This end shield hangs a servo motor on its gearbox and holds the shaft's locating bearing. Datum: gearbox face on the axis, plus toward the gearbox, millimetres.

Gearbox: 190 square, M10 screws on 162 square, opening 168 × 8 deep, 35 free depth round the shaft, splashing oil, liquid sealant between the faces.

Motor frame: joint at −25, bore 122 × 9 with a lead-in for a 2 mm O-ring, M6 threads at (±56, ±41), 4 mm dowel at (0, 66).

Brake: flange 111 across, seated at −12, M5 threads on a 102 circle at 125, 175, 305 and 355°, 4 mm dowel at (0, 44). Its pilot enters the bearing's seat.

Bearing 35 × 72 × 17, from −8 to 9. Shaft seal 35 × 52 × 7 from 13.5, changed from the gearbox side.

Loads: 1,230 N radial, 500 N axial plus up to 170 N from a spring, 60 N m peak, 120 °C. Yearly: 2,500.

One casting carries every seat, so bearing, brake and gearbox spigot are all turned on the same piece. A356 is gravity die cast with 1.2 mm of stock on the turned faces and 2° of draft outside.

The flange is 12 mm thick. Between the spigot's rim and the hub, pockets go down to −5, which leaves a 7 mm web over the rim of the brake's seat. Eight ribs, about 8 mm wide at the top, stiffen it.

The spigot's rim is 7.5 mm high for an opening 8 mm deep, which leaves a gap of 0.5 mm at the bottom. A rim of 8 mm would have none, and could land first and hold the flange off the gearbox's face. Its diameter is 167.96 mm, since at 168 mm, the same as the opening, it would have no play to enter with. The 0.04 mm of play is the same as that of the spigot in the motor's frame.

From the motor side, a 112 mm room takes the brake, then a 71.98 mm seat takes the bearing. The shoulder at 9 is relieved to 64 mm and touches only the outer ring. The seal's bore opens toward the gearbox, so a worn seal comes out that way.

The M6 heads sink to −13 in the pocket floors. The M5 heads sit in bosses of 19 mm, on seats at 0. All eight have flat seats for sealing rings, since they stand in oil.

The part in FreeCAD (millimetres):

```python
"""Front shield. Origin: the middle of the flange's face."""

import math

import FreeCAD as App
import Part
from FreeCAD import Vector

FRAME, FRAME_CORNER, FRAME_R = 142, 24, 2
FLANGE, FLANGE_T, FLANGE_R = 190, 12, 3
HOUSING_X = -25
LEAD_IN = 0.5  # chamfer on bores and on the tip of the motor-side spigot
PLAY = 0.04  # comes off the diameter of both spigots, in the motor's frame and in the gearbox
CAST_DRAFT, CAST_STOCK = 2, 1.2  # gravity die castings
CLEAR = {3: 3.4, 4: 4.5, 5: 5.5, 6: 6.6}  # clearance holes
SINK = 0.3  # countersink at the mouth of a dowel hole
DOWEL_D, DOWEL_L, DOWEL_PRESS, DOWEL_PLAY = 4, 12, 0.02, 0.1  # ISO 2338 m6: half pressed in, half sliding
SEAT_D = 122
SPIGOT_L = 8.5
TIE_HOLES = [(sx * 56, sy * 41) for sx, sy in ((1, 1), (-1, 1), (-1, -1), (1, -1))]  # M6 for the shields
TIE_CBORE = 11.5
SHIELD_DOWEL = (0, 66)  # clocks each shield, and takes the torque at the front
RING_GROOVE_W = 2.7
RING_GROOVE_DEPTH = 1.6
RING_AT = 4
FIX_D, FIX_SQUARE = 11, 162
SPIGOT_D, SPIGOT_H, RIM_BORE = 168, 7.5, 153  # the gearbox's opening is 168 across and 8 deep
HUB_D, HUB_H, CONE_D, CONE_R, RIB_H = 66, 21, 110, 10, 6
RIB_ANGLES, RIB_W, RIB_R = (45, 90, 125, 175, 225, 270, 305, 355), 7, 1.5
POCKET_INNER_D, POCKET_FLOOR, POCKET_R, POCKET_DRAFT = 104, -5, 4, 5
BRAKE_PCD, BRAKE_ANGLES = 102, (125, 175, 305, 355)
BOSS_D, BOSS_H, BOSS_SEAT = 19, 7.5, 0
LUG_D, LUG_PCD, LUG_H, LUG_ANGLES = 16, 62, 20.5, (30, 150, 270)
FRONT_TIE_SEAT = -13  # the shield's screws are sunk in the floors of its pockets
BRAKE_X, BRAKE_ROOM_D = -12, 112
BRAKE_DOWEL = (0, 44)  # clocks the brake on its seat and takes its torque
FRONT_BEARING, FRONT_BEARING_X = (35, 72, 17), -8  # 6207: bore, outside, width
FRONT_SHOULDER_X = FRONT_BEARING_X + FRONT_BEARING[2]
FRONT_SEAT_D = FRONT_BEARING[1] - 0.02  # N6; the shield goes on warm
FRONT_RELIEF_D = 64  # the shoulder touches the outer ring only
SEAL, SEAL_X, SEAL_STOP_D, SEAL_STOP_T = (35, 52, 7), 13.5, 47, 2.5  # DIN 3760 shaft seal, changed from outside


def slope(degrees):
    return math.tan(math.radians(degrees))


def polar(radius, degrees):
    return radius * math.cos(math.radians(degrees)), radius * math.sin(math.radians(degrees))


def corners(length):
    return [(sx * length / 2, sy * length / 2) for sx, sy in ((1, 1), (-1, 1), (-1, -1), (1, -1))]


def joined(runs):
    """A closed wire through corners (one point) and arcs (three points), with straight lines between them."""
    edges = []
    for last, run in zip(runs[-1:] + runs[:-1], runs):
        if not last[-1].isEqual(run[0], 1e-6):
            edges.append(Part.LineSegment(last[-1], run[0]).toShape())
        if len(run) == 3:
            edges.append(Part.Arc(*run).toShape())
    return Part.Wire(edges)


def outline(points):
    """A closed wire through (u, v) points; a third number rounds that corner."""
    spots = [Vector(p[0], p[1], 0) for p in points]
    runs = []
    for i, p in enumerate(points):
        spot = spots[i]
        if len(p) < 3:
            runs.append((spot,))
            continue
        radius = p[2]
        back = (spots[i - 1] - spot).normalize()
        ahead = (spots[(i + 1) % len(spots)] - spot).normalize()
        half = back.getAngle(ahead) / 2
        reach = radius / math.tan(half)
        inward = (back + ahead).normalize()
        runs.append((spot + back * reach, spot + inward * (radius / math.sin(half) - radius), spot + ahead * reach))
    return joined(runs)


def revolved(points):
    """Half a section, (radius, z), revolved about Z."""
    section = outline(points).rotated(Vector(0, 0, 0), Vector(1, 0, 0), 90)
    return Part.Face(section).revolve(Vector(0, 0, 0), Vector(0, 0, 1), 360)


def drafted(wire, z, end_wire, end_z):
    """A solid with drafted sides between two outlines at their heights."""
    return Part.makeLoft([wire.translated(Vector(0, 0, z)), end_wire.translated(Vector(0, 0, end_z))], True, True)


def octagon(length, width, corner, radius):
    a, b = length / 2, width / 2
    half = [(a, corner - b), (a, b - corner), (a - corner, b), (corner - a, b)]
    return [(u, v, radius) for u, v in half + [(-u, -v) for u, v in half]]


def pocket(start, end, inset):
    """Outline of the pocket between the ribs at two angles, drawn in by an inset."""
    inner, outer, r = POCKET_INNER_D / 2 + inset, RIM_BORE / 2 - inset, POCKET_R - inset
    aside = RIB_W / 2 + inset + r  # from the middle of a rib to the centres of the corners
    inner_turn = math.degrees(math.asin(aside / (inner + r)))
    outer_turn = math.degrees(math.asin(aside / (outer - r)))

    def arc(centre, radius, first, last):
        return tuple(Vector(*centre, 0) + Vector(*polar(radius, a), 0) for a in (first, (first + last) / 2, last))

    a_in, a_out = start + inner_turn, start + outer_turn
    b_in, b_out = end - inner_turn, end - outer_turn
    return joined([
        arc((0, 0), outer, a_out, b_out),
        arc(polar(outer - r, b_out), r, b_out, end + 90),
        arc(polar(inner + r, b_in), r, end + 90, b_in + 180),
        arc((0, 0), inner, b_in, a_in),
        arc(polar(inner + r, a_in), r, a_in + 180, start + 270),
        arc(polar(outer - r, a_out), r, start + 270, a_out + 360),
    ])


def middle(edge):
    return edge.valueAt((edge.FirstParameter + edge.LastParameter) / 2)


def round_edge(part, diameter, z):
    """The circular edge of a part at that height that is nearest to a diameter."""
    edges = [e for e in part.Edges if abs(e.CenterOfMass.z - z) < 0.01 and isinstance(e.Curve, Part.Circle)]
    return min(edges, key=lambda edge: abs(2 * edge.Curve.Radius - diameter))


DOWEL_IN, DOWEL_DRILLED = DOWEL_L / 2, DOWEL_L / 2 + 1
DOWEL_PILOT_D = DOWEL_D - 0.2


def dowel_hole(pressed):
    """From z = 0 downward: reamed, with a step for the dowel to stop on, or drilled for it to slide in."""
    r, core = ((DOWEL_D - DOWEL_PRESS) / 2, DOWEL_PILOT_D / 2) if pressed else ((DOWEL_D + DOWEL_PLAY) / 2,) * 2
    stop = [(r, -DOWEL_IN), (core, -DOWEL_IN)] if pressed else []
    return revolved([(0, 0), (r + SINK, 0), (r, -SINK), *stop, (core, -DOWEL_DRILLED), (0, -DOWEL_DRILLED - core * slope(20))])


def spigot(seat_d, root, way):
    """Outside of a spigot from its root to its tip, with the O-ring's groove and a lead-in."""
    r, floor = (seat_d - PLAY) / 2, seat_d / 2 - RING_GROOVE_DEPTH
    near, far = RING_AT - RING_GROOVE_W / 2, RING_AT + RING_GROOVE_W / 2
    steps = [(r, 0), (r, near), (floor, near), (floor, far), (r, far), (r, SPIGOT_L - 1), (r - LEAD_IN, SPIGOT_L)]
    return [(radius, root + way * z) for radius, z in steps]


BRAKE_HOLES = [polar(BRAKE_PCD / 2, a) for a in BRAKE_ANGLES]


def front_shield_casting():
    """As it leaves the die, with stock on the faces that are turned. The die parts on the flange's back."""
    s, lean = CAST_STOCK, slope(CAST_DRAFT)
    tip = HOUSING_X - SPIGOT_L - s
    inset = (FLANGE_T + s) * lean
    casting = drafted(outline([(u, v, FLANGE_R) for u, v in corners(FLANGE)]), -FLANGE_T,
                      outline([(u, v, FLANGE_R - inset) for u, v in corners(FLANGE - 2 * inset)]), s)
    collar = FRAME + 2 * (-FLANGE_T - HOUSING_X) * lean
    inset = (-FLANGE_T - HOUSING_X + s) * lean
    end = collar - 2 * inset
    casting = casting.fuse(drafted(outline(octagon(collar, collar, FRAME_CORNER, FRAME_R)), -FLANGE_T,
                                   outline(octagon(end, end, FRAME_CORNER - (2 - math.sqrt(2)) * inset, FRAME_R - inset)), HOUSING_X - s)).removeSplitter()
    root = [e for e in casting.Edges if abs(e.CenterOfMass.z + FLANGE_T) < 0.01 and middle(e).Length < FLANGE / 2 - 5]
    casting = casting.makeFillet(2, root)
    # Web, cone and hub toward the gearbox; eight pockets leave the ribs, whose edges are rounded
    casting = casting.fuse(revolved([(0, 0), (SPIGOT_D / 2 - 3, 0), (SPIGOT_D / 2 - 3, RIB_H), (CONE_D / 2, RIB_H, CONE_R), (HUB_D / 2, HUB_H),
                                     (HUB_D / 2 - 1, HUB_H + s), (0, HUB_H + s)])).removeSplitter()
    top = SPIGOT_H + 2.5
    inset = (top - POCKET_FLOOR) * slope(POCKET_DRAFT)
    pockets = [drafted(pocket(a, b, 0), top, pocket(a, b, inset), POCKET_FLOOR)
               for a, b in zip(RIB_ANGLES, RIB_ANGLES[1:] + (RIB_ANGLES[0] + 360,))]
    casting = casting.cut(pockets)
    removed = Part.makeCompound(pockets)
    mouths = [e for e in casting.Edges if middle(e).z > RIB_H - 0.1 and removed.distToShape(Part.Vertex(middle(e)))[0] < 0.01]
    casting = casting.makeFillet(RIB_R, mouths)
    floors = [e for e in casting.Edges if abs(e.CenterOfMass.z - POCKET_FLOOR) < 0.01 and e.Length > 0.5 and middle(e).Length < RIM_BORE / 2]
    casting = casting.makeFillet(2, floors)
    # Rim toward the gearbox, spigot toward the housing
    casting = casting.fuse(revolved([(RIM_BORE / 2 + 0.1, 0), (SPIGOT_D / 2 + s + 0.4, 0), (SPIGOT_D / 2 + s, SPIGOT_H + s),
                                     (RIM_BORE / 2 + 0.4, SPIGOT_H + s)])).removeSplitter()
    casting = casting.fuse(revolved([(0, HOUSING_X), (SEAT_D / 2 + s + 0.4, HOUSING_X), (SEAT_D / 2 + s, tip), (0, tip)])).removeSplitter()
    casting = casting.makeFillet(1.5, [round_edge(casting, SPIGOT_D, s), round_edge(casting, SEAT_D, HOUSING_X - s)])
    # Bosses for the brake's screws, and three lugs beside the hub
    for places, diameter, top, foot in ((BRAKE_HOLES, BOSS_D, BOSS_H, POCKET_FLOOR - 1), ([polar(LUG_PCD / 2, a) for a in LUG_ANGLES], LUG_D, LUG_H, RIB_H)):
        boss = revolved([(0, foot), (diameter / 2 + (top - foot) * slope(POCKET_DRAFT), foot), (diameter / 2, top, 1.5), (0, top)])
        casting = casting.fuse([boss.translated(Vector(u, v, 0)) for u, v in places]).removeSplitter()
    # Cored room for the brake, the bearing and the seal
    room, bore, stop = BRAKE_ROOM_D / 2 - s, FRONT_BEARING[1] / 2 - s, SEAL_STOP_D / 2 - s
    return casting.cut(revolved([(0, tip), (room, tip), (room - 1, BRAKE_X - s, 2), (bore, BRAKE_X - s), (bore - 0.8, FRONT_SHOULDER_X - s, 1.5),
                                 (stop, FRONT_SHOULDER_X - s), (stop - 0.6, HUB_H + s), (0, HUB_H + s)]))


def front_shield_bore():
    """The turned inside from the housing's side: the brake's room and the bearing's seat."""
    room, bore, relief, tip = BRAKE_ROOM_D / 2, FRONT_SEAT_D / 2, FRONT_RELIEF_D / 2, HOUSING_X - SPIGOT_L
    return [(room + LEAD_IN, tip), (room, tip + LEAD_IN), (room, BRAKE_X), (bore + LEAD_IN, BRAKE_X), (bore, BRAKE_X + 1), (bore, FRONT_SHOULDER_X), (relief, FRONT_SHOULDER_X),
            (relief, SEAL_X - SEAL_STOP_T), (SEAL_STOP_D / 2, SEAL_X - SEAL_STOP_T)]


def seal_seat():
    """The turned inside from the gearbox's side."""
    return [(SEAL[1] / 2 + LEAD_IN, HUB_H), (SEAL[1] / 2, HUB_H - 1), (SEAL[1] / 2, SEAL_X), (SEAL_STOP_D / 2, SEAL_X)]


tip, over, rim = HOUSING_X - SPIGOT_L, HUB_H + 5, (SPIGOT_D - PLAY) / 2
shield = front_shield_casting()
# Flange face, centring spigot and rim
shield = shield.cut(revolved([(FLANGE, 0), (rim, 0), (rim, SPIGOT_H - 1.5), (rim - 1.5, SPIGOT_H), (RIM_BORE / 2 - 3, SPIGOT_H),
                              (RIM_BORE / 2 - 3, over), (FLANGE, over)]))
# Joint face, spigot, bores and hub face
shield = shield.cut(revolved([(FLANGE, HOUSING_X), *spigot(SEAT_D, HOUSING_X, -1), *front_shield_bore(), *reversed(seal_seat()), (HUB_D / 2 + 2, HUB_H), (HUB_D / 2 + 2, over),
                              (0, over), (0, tip - 5), (FLANGE, tip - 5)]))
for places, diameter in ((corners(FIX_SQUARE), FIX_D), (TIE_HOLES, CLEAR[6]), (BRAKE_HOLES, CLEAR[5])):
    shield = shield.cut([Part.makeCylinder(diameter / 2, over - tip + 5, Vector(u, v, tip - 5)) for u, v in places])
for places, diameter, seat in ((TIE_HOLES, TIE_CBORE, FRONT_TIE_SEAT), (BRAKE_HOLES, TIE_CBORE, BOSS_SEAT)):
    shield = shield.cut([Part.makeCylinder(diameter / 2, over - seat, Vector(u, v, seat)) for u, v in places])
for place, z, pressed in ((SHIELD_DOWEL, HOUSING_X, False), (BRAKE_DOWEL, BRAKE_X, True)):
    hole = dowel_hole(pressed).rotated(Vector(0, 0, 0), Vector(1, 0, 0), 180)
    shield = shield.cut(hole.translated(Vector(*place, z)))

result = shield
Part.show(result)
```
